This is the core on which a prosthetic hand turns and hangs in its wrist; heights are from the hand's lower end. A bronze ring, 30.05 mm bore, lies over it from 2.9 to 4.7 mm in a cage whose 37 mm bore surrounds the part below, a loose steel ring of 30.6 mm bore turns above that up to 11.4 mm, and a collar with a 30 mm recess seats on its top at 16.6 mm. It also holds a 14 mm coaxial socket, whose 16 x 1.5 mm flange lies flush with the top over a 14 x 1 mm O-ring, and three M3 x 25 screws on an 11.3 mm radius, at 52, 128 and 270 degrees, which reach threads that start at 25 mm; it carries a 230 N pull, and 150 are needed a year.

Everything but the screw holes is round about one axis, so I turn it from 7075 bar, from both ends, and drill the holes on the mill. A 29.97 mm spigot runs in the bronze ring. Under it a 36.6 mm flange, 1.3 mm thick, takes the pull: 230 N over its 32.8 mm root is 1.7 MPa in shear. It clears the cage by 0.2 mm all round.

The screw heads sink to 4.6 mm from below, so a 25 mm screw ends at 29.6 mm and has 4.6 mm of thread. Their 6 mm counterbores just fit between bore and spigot, with 1.2 mm of wall inside and 0.7 mm outside.

At the top, a 16.4 mm recess takes the socket's flange, with 0.8 mm left under it for the 1 mm O-ring. That squeezes the ring by a fifth. Anodising guards the surface against sweat.

CAD program (CadQuery, mm):

```python
"""Plug body."""

import math
import cadquery as cq

M3_CLEAR = 3.4
M3_HEAD = 6
RUN = 0.03
PLUG_D, PLUG_FLANGE, SPIGOT_D, SPIGOT_Z = 32.8, (36.6, 1.6, 2.9), 30, 16.6
BOLT_R, BOLT_ANGLES, BOLT_SEAT = 11.3, (52, 128, 270), 4.6
COAX_D = 14
COAX_FLANGE = (16, 1.5)
GLAND = (16.4, 0.8)


def polar(radius, angle, centre=(0, 0)):
    return centre[0] + radius * math.cos(math.radians(angle)), centre[1] + radius * math.sin(math.radians(angle))


def turned(profile):
    """A solid about Z from corners (diameter, z)."""
    return cq.Workplane("XZ").polyline([(d / 2, z) for d, z in profile]).close().revolve(360, (0, 0), (0, 1))


BOLTS = [polar(BOLT_R, angle) for angle in BOLT_ANGLES]
GLAND_Z = SPIGOT_Z - COAX_FLANGE[1] - GLAND[1]
PLUG_PROFILE = [(COAX_D + 0.1, 0), (PLUG_D, 0), (PLUG_D, PLUG_FLANGE[1]), PLUG_FLANGE[:2], PLUG_FLANGE[::2],
                (SPIGOT_D - RUN, PLUG_FLANGE[2]), (SPIGOT_D - RUN, SPIGOT_Z), (GLAND[0], SPIGOT_Z),
                (GLAND[0], GLAND_Z), (COAX_D + 0.1, GLAND_Z)]

plug = (
    turned(PLUG_PROFILE)
    .faces("<Z").edges().chamfer(0.4)
    .faces(">Z").edges(cq.selectors.RadiusNthSelector(-1)).chamfer(0.4)
)
plug = (
    plug.copyWorkplane(cq.Workplane("XY"))
    .pushPoints(BOLTS).circle(M3_CLEAR / 2).cutBlind(SPIGOT_Z)
    .pushPoints(BOLTS).circle(M3_HEAD / 2).cutBlind(BOLT_SEAT)
)

result = plug
```
